Your plate stands between a hydraulic motor's gear set and its turning disc valve, and leads each of seven chambers straight to that valve.

Gear side: the chambers lie between seven rollers on a 59 mm circle, one roller straight up, in a 59 mm bore. A star slides on the plate, out to radius 28.0 and in to 16.5. Oil reaches 300 bar, out to radius 36.75, and this joint's seal is yours.

Valve side: twelve windows, 30° apart, each 6 mm wide with round ends, from radius 20 to 28.5. Neighbouring windows carry supply and return, and no passage may join them.

A drive with 28.4 mm heads goes through the middle at assembly. Four 3/8 in bolts pass at 45° on a 93 mm circle, and a 3 mm drain drilling 35.5 mm below the axis. Outline of the neighbours: 94 mm across. The gear ring has an alignment notch of 1 mm radius in its left edge, seen from the gear side, 20.5 mm above the axis; carry it 3 mm into your plate. Quantity: 3,000 a year.

Each passage should be as wide as the valve allows. Halfway between two windows, a 6 mm passage with round ends just closes off both: at radius 23 the centres are 6.004 mm apart. A wider one would join supply and return. The seven passages therefore copy the windows, from radius 20 to 28.5, and lie midway between the rollers.

On the gear side a passing lobe would cover a passage almost entirely, leaving 0.5 mm. A mouth 3 mm deep extends each one to radius 30, so 1.5 mm stays open inside the 59 mm bore.

The 29 mm centre hole just passes the drive's heads and leaves at least 2 mm of land under the star. An O-ring groove from 76 to 81.2 mm lies between the oil and the bolts.

The plate is 19 mm thick, sand cast to its outline and milled. Both faces are then ground, nitrided to about 550 HV and lightly lapped, because star and valve slide and seal on them. The nitrided layer is too thin for a Rockwell C test, so its hardness is checked in Vickers at a low load.

The part in build123d (millimetres):

```python
"""Valve plate. z = 0 is the gear side's face, the valve side lies at z = -19, and Y points up."""

from math import cos, radians, sin
from build123d import *

BARREL, BARREL_ARC, BARREL_CORNER = 94, 125, 13
PLATE_T = 19
TIE_PCD, TIE_HOLE = 93, 10
ORING_ID = 76
GROOVE_W = 2.6
GROOVE_DEPTH = 1.5
DRAIN_D, DRAIN_R = 3, 35.5  # case drain drilling
CENTRE_D = 29
NOTCH_Y, NOTCH_R = 20.5, 1  # alignment notch along the gear ring
NICK_L = 3  # the notch runs on this far into the plate
ROLLERS = 7
WINDOW_W, WINDOW_IN, WINDOW_OUT, MOUTH_OUT, MOUTH_DEPTH = 6, 23, 25.5, 27, 3


def polar(r, angle):
    return r * cos(radians(angle)), r * sin(radians(angle))


def circle_of(pcd, count, start):
    return [polar(pcd / 2, start + k * 360 / count) for k in range(count)]


TIES = circle_of(TIE_PCD, 4, 45)
DRAIN = (0, -DRAIN_R)


def half_section(points):
    with BuildSketch(Plane.XZ) as section:
        with BuildLine():
            Polyline(points, close=True)
        make_face()
    return section.sketch


def band(inner_d, outer_d, z0, z1):
    return half_section([(inner_d / 2, z0), (outer_d / 2, z0), (outer_d / 2, z1), (inner_d / 2, z1)])


def barrel(corner=BARREL_CORNER):
    """The stack's outline: a square with bowed sides."""
    with BuildSketch() as outline:
        Rectangle(BARREL + 2, BARREL + 2)
        for centre in circle_of(2 * BARREL_ARC - BARREL, 4, 0):
            with Locations(Location(centre, 45)):
                Circle(BARREL_ARC, mode=Mode.INTERSECT)
        fillet(outline.vertices(), corner)
    return outline.sketch


NOTCH = (BARREL_ARC - BARREL / 2 - (BARREL_ARC**2 - NOTCH_Y**2) ** 0.5, NOTCH_Y)


def stack_blank(thickness, notch_z, notch_l):
    """A section of the stack from z = 0 down, with its bolt holes, the drain drilling and the alignment notch."""
    with BuildPart() as blank:
        extrude(barrel(), -thickness, dir=(0, 0, 1))
        with Locations(TIES):
            Hole(TIE_HOLE / 2)
        with Locations(DRAIN):
            Hole(DRAIN_D / 2)
        with Locations((*NOTCH, notch_z)):
            Cylinder(NOTCH_R, 2 * notch_l, mode=Mode.SUBTRACT)
    return blank.part


def windows(count, start, outer=WINDOW_OUT):
    with BuildSketch() as slots:
        with PolarLocations((WINDOW_IN + outer) / 2, count, start):
            SlotCenterToCenter(outer - WINDOW_IN, WINDOW_W)
    return slots.sketch


with BuildPart() as plate:
    add(stack_blank(PLATE_T, 0, NICK_L))
    Hole(CENTRE_D / 2)
    extrude(windows(ROLLERS, -90), -PLATE_T, mode=Mode.SUBTRACT)
    extrude(windows(ROLLERS, -90, MOUTH_OUT), -MOUTH_DEPTH, mode=Mode.SUBTRACT)
    revolve(band(ORING_ID, ORING_ID + 2 * GROOVE_W, -GROOVE_DEPTH, 0), Axis.Z, mode=Mode.SUBTRACT)

result = plate.part
```
